Datum is the upper flat of a forked aluminium body, sizes downwards. The two cheeks measure 22.5 mm over their outer flats, and both have an 8 H7 hole. Between them sits a hardened sleeve with an 8 mm bore, on which two blades turn.

Your part locates the sleeve in both cheeks and clamps the cheeks on it with at least 6.5 kN. Without that clamp the blades' twist, about 2.5 kN at each cut, opens the joint. The cut repeats 1.6 million times a year.

The seats are 11 mm across on top and 13 mm below. Keep within 2 mm above the datum. Below it the barrel's outline ends at 33.7 mm, and nothing may stand outside that. A setter takes it out on the robot at every blade change, with hand tools, and it must not work loose in between. We need 2,000 a year.

One screw does both jobs: a ground 7.98 mm shank locates, and an M6 end with a lock nut clamps. The nut's nylon ring drags on the thread, and that torque clamps nothing: with 1 N m of drag, 8 N m on a dry thread would pull only 7 / (0.2 × 0.006) = 5.8 kN, too little. So thread and nut face are oiled, and the setter reads the drag on the torque wrench as the nut runs down and adds it to the 8 N m. The nut then pulls 8 / (0.17 × 0.006) = 7.8 kN.

The shank is 21.5 mm long. It reaches well into the lower cheek but stops 1 mm short of its flat, so the nut draws on the cheek and not on the shank's end. The thread ends at 33 mm, beyond washer and lock nut and inside the outline.

The thread relief, 4.6 mm across, is the weakest section. There the clamp alone makes 7,800 / 16.6 = 470 MPa, which calls for a tempered alloy steel. It is turned from 42CrMo4, hardened and tempered, ground on the shank and blackened.

The head is 10.5 mm across and only 1.5 mm high, to stay under the 2 mm limit. A 1.2 mm slot lets a driver hold it while the nut is turned.

The part in OpenSCAD (millimetres):

```openscad
// Pivot screw.

$fn = 96;

CHEEKS = 22.5;  // across the two flats
LEAD = 0.3;  // chamfer at the mouths of fits
PIVOT_D = 8;  // H7 through both cheeks
THREAD_CHAMFER = 0.7;
HEAD_D = 10.5;
HEAD_H = 1.5;
HEAD_CHAMFER = 0.8;
SLOT_W = 1.2;
SLOT_DEPTH = 1;
SHANK_D = PIVOT_D - 0.02;
SHANK_L = CHEEKS - 1;
END_D = 6;
SCREW_L = 33;
END_RELIEF_D = 4.6;
END_RELIEF_L = 2;

eps = 0.01;
relief_end = -SHANK_L - END_RELIEF_L;

// Head, ground shank, relief and threaded end
module body() {
    rotate_extrude()
        polygon([
            [0, HEAD_H],
            [HEAD_D / 2 - HEAD_CHAMFER, HEAD_H],
            [HEAD_D / 2, HEAD_H - HEAD_CHAMFER],
            [HEAD_D / 2, 0],
            [SHANK_D / 2, 0],
            [SHANK_D / 2, -SHANK_L + LEAD],
            [SHANK_D / 2 - LEAD, -SHANK_L],
            [END_RELIEF_D / 2, -SHANK_L],
            [END_RELIEF_D / 2, relief_end],
            [END_D / 2, relief_end],
            [END_D / 2, -SCREW_L + THREAD_CHAMFER],
            [END_D / 2 - THREAD_CHAMFER, -SCREW_L],
            [0, -SCREW_L]
        ]);
}

// Driver slot
module slot() {
    translate([-HEAD_D, -SLOT_W / 2, HEAD_H - SLOT_DEPTH])
        cube([2 * HEAD_D, SLOT_W, SLOT_DEPTH + eps]);
}

difference() {
    body();
    slot();
}
```
